The toy robot's face is a visor that must glow evenly from a single lamp. Datum: x across from the middle, y up from the floor, z forward from the head's seam.

The head is an oval centred on y = 153.5, with half height 34.3 and half depth 34.5 mm at x = 0, and 27.2 and 28.8 at x = ±34. Its wall is 1.5 mm of white ABS. The window through it has the corners (0, 138.6), (33.8, 145.3), (34.6, 158.4), (24.5, 165.8), (20.9, 161) and (0, 163.8), rounded in that order to 12, 1, 1, 0.6, 0.6 and 90 mm (the last comes out at about 75, as a rounding takes at most 48% of an edge), mirrored, and is cut 0.1 mm larger all round.

The lamp is 5 mm across and 8.6 long with a 5.8 mm flange. It points forward at (0, 151), and its back is at z = 22.5.

The outside lies flush with the head. A child must not be able to pick the visor out. Indoor use; 200,000 a year.

The visor has to pass light, take knocks and stay in. I mould it in translucent blue polycarbonate, with a polished cavity for the outside.

The front follows the head's own surface, so it sits flush. Behind the wall it spreads into a flange 1.8 mm wider than the window all round. It goes in from inside and cannot come out forwards. A gap of 0.08 mm between flange and wall leaves room for glue.

A plain lens would show one bright dot. The back therefore carries diamond prisms, 0.7 mm deep on a 2.7 mm grid, which scatter the light that falls on them. They are cut in the core and release straight backwards. The lens is 2.6 to 3.3 mm thick.

The lens carries no lamp. A socket on it, for the lamp's place in the brief, would defeat the prisms: the beam would leave through the socket's flat floor, 5 mm across, which has none, and the bright dot would stay. So the prisms cover the whole back, and the lamp has to move above the window and light them indirectly.

I ask the front shell's designer to hold the lamp with its middle at (0, 171) and z = 16, facing back and tipped 20° down. The holder is a shelf with two cheeks, open above, so that it releases straight backwards. It stays above y = 165.5, so that the visor, whose flange ends at y = 165.0 there, goes in past it. The lamp is glued in afterwards, with its wires clear of the beam.

I ask the sound board's designer for a white front instead of green, with no dark parts in its middle. That front is 31.4 mm behind the lamp's middle, so the beam meets it 31.4 × tan 20° = 11.4 mm lower, at y = 159.6; the board's middle is at y = 160. Only light thrown back from there and from the head's white walls then reaches the prisms. The window's middle is 48 mm from that spot and its ends are 54 mm from it, 40° aside, so the ends get (48 / 54)² × cos 40° = 0.6 of the light at the middle, before the walls add theirs. Before the mould is cut, a lit sample must show that the glow is even and bright enough.

The model, in CadQuery:

```python
"""Visor."""

import math
import cadquery as cq

WALL = 1.5
DRAFT = 1.0
PIN_DRAFT = 0.6
HEAD_UP = 153.5
HEAD = [(0, 34.3, 34.5), (12, 33.5, 33.9), (24, 31, 31.9), (34, 27.2, 28.8), (43, 22.2, 24.6), (50, 17.2, 20.4)]
VISOR = [(0, 138.6, 12), (33.8, 145.3, 1), (34.6, 158.4, 1), (24.5, 165.8, 0.6), (20.9, 161, 0.6), (0, 163.8, 90)]
OVAL_SECTION = [(math.cos(math.radians(a)), math.sin(math.radians(a))) for a in range(0, 91, 15)]
FACET, FACET_H, LENS_FLANGE, LENS_LIP = 2.7, 0.7, 1.8, 1.1


def lean(height, draft=DRAFT):
    return abs(height) * math.tan(math.radians(draft))


def both(side):
    """The whole outline from its right side, which runs upward."""
    return [*side, *((-x, y, r) for x, y, r in reversed(side) if x)]


def bends(corners, inset):
    """For each corner of an outline that is moved inward by inset: where its rounding starts and where it ends."""
    spots = [cq.Vector(x, y, 0) for x, y, _ in corners]
    ways = [(b - a).normalized() for a, b in zip(spots, spots[1:] + spots[:1])]
    spots = [
        p + cq.Vector(-a.y - b.y, a.x + b.x, 0) * (inset / (1 + a.dot(b)))
        for p, a, b in zip(spots, ways[-1:] + ways, ways)
    ]
    found = []
    for k, (p, a, b, (_, _, r)) in enumerate(zip(spots, ways[-1:] + ways, ways, corners)):
        angle = math.atan2(a.cross(b).z, a.dot(b))
        room = 0.48 * min((p - spots[k - 1]).Length, (p - spots[(k + 1) % len(spots)]).Length)
        run = min(max(r - math.copysign(1, angle) * inset, 0.3) * math.tan(abs(angle) / 2), room)
        found.append((p - a * run, p + b * run))
    return found


def pad(corners, root, tip, inset=0.0):
    """A prism from root to tip that has the outline through the corners, moved inward by inset."""
    found = bends(corners, inset)
    first = found[-1][1]
    outline = cq.Workplane("XY", origin=(0, 0, root)).moveTo(first.x, first.y)
    for start, end in found:
        outline = outline.lineTo(start.x, start.y).tangentArcPoint((end.x, end.y), relative=False)
    return outline.close().extrude(tip - root)


def front_of(z=0.0):
    """All that lies beyond a parting plane."""
    return cq.Workplane("XY", origin=(0, 0, z)).box(600, 600, 100, centered=(True, True, False))


def arch(section, half, deep, wall, plane):
    """A half section on a plane: half wide along its x, deep along its y."""
    low = -0.3 * wall - 0.3
    spots = [(half * u, low + (deep - low) * v) for u, v in section]
    spots += [(-x, y) for x, y in spots[-2::-1]]
    size = math.dist(spots[0], spots[1])
    ways = [(-lean(1) * size, size), (-lean(1) * size, -size)]
    steps = [float(k) for k in range(len(spots))]
    return cq.Workplane(plane).spline(spots, tangents=ways, parameters=steps, scale=False).close().val()


def head_form(wall=0.0):
    """A half body along x, through rows (x, half height, half depth) on both sides of the middle."""
    rows = [(-x, a, b) for x, a, b in HEAD[:0:-1]] + HEAD
    wires = []
    for k, (x, high, deep) in enumerate(rows):
        before, after, end = rows[max(k - 1, 0)], rows[min(k + 1, len(rows) - 1)], (k == len(rows) - 1) - (k == 0)
        slopes = [(after[i] - before[i]) / (after[0] - before[0]) for i in (1, 2)]
        step = end * wall * 0.5
        high, deep = (v + s * step - wall * math.hypot(1, s) for v, s in zip((high, deep), slopes))
        plane = cq.Plane(origin=(x + step, HEAD_UP, 0), xDir=(0, 1, 0), normal=(1, 0, end * lean(1, PIN_DRAFT)))
        wires.append(arch(OVAL_SECTION, high, deep, wall, plane))
    # cut square at the seam; a form that is inset by a wall reaches a little past it
    return cq.Workplane(obj=cq.Solid.makeLoft(wires)).intersect(front_of(-0.3 * wall))


def facets(form, window):
    """The solid under a lens: diamond pits that are sunk into the surface of form."""
    xs, ys = [c[0] for c in window], [c[1] for c in window]
    count, low = math.ceil((max(xs) + LENS_FLANGE + 0.5) / FACET), min(ys) - LENS_FLANGE - 0.8
    cols, rows = range(-count, count + 1), range(math.ceil((max(ys) + LENS_FLANGE + 1.2 - low) / FACET) + 1)
    body = form.solids().val()

    def deep(x, y):
        inside = cq.Edge.makeLine(cq.Vector(x, y, 0), cq.Vector(x, y, 60)).intersect(body)
        return max(v.Z for v in inside.Vertices())

    def floor(p):
        return cq.Vector(p.x, p.y, 0)

    node = {}
    for i in cols:
        for j in rows:
            x, y = i * FACET, low + j * FACET
            node[i, j] = cq.Vector(x, y, deep(x, y) - FACET_H * ((i + j) % 2 == 0))

    faces = []
    for i in cols[:-1]:
        for j in rows[:-1]:
            a, b, c, d = [node[i, j], node[i + 1, j], node[i + 1, j + 1], node[i, j + 1], node[i, j]][(i + j) % 2:][:4]
            faces += [(a, b, d), (b, c, d)]
    sides = [[node[i, j] for i in cols] for j in (0, rows[-1])] + [[node[i, j] for j in rows] for i in (-count, count)]
    faces += [(*side, floor(side[-1]), floor(side[0])) for side in sides]
    faces.append([floor(p) for p in (sides[0][0], sides[0][-1], sides[1][-1], sides[1][0])])
    shell = cq.Shell.makeShell([cq.Face.makeFromWires(cq.Wire.makePolygon(f, close=True)) for f in faces])
    return cq.Workplane(obj=cq.Solid.makeSolid(shell))


def lens(form, window):
    """A window that lies flush in the skin, with a flange behind the wall and prisms on its back."""
    pane = form(0.0).intersect(pad(both(window), 12, 40))
    flange = form(WALL + 0.08).intersect(pad(both(window), 12, 40, -LENS_FLANGE))
    return pane.union(flange).cut(facets(form(WALL + LENS_LIP), window))


visor = lens(head_form, VISOR)  # no socket for the lamp: its flat floor would show a bright dot

result = visor
```
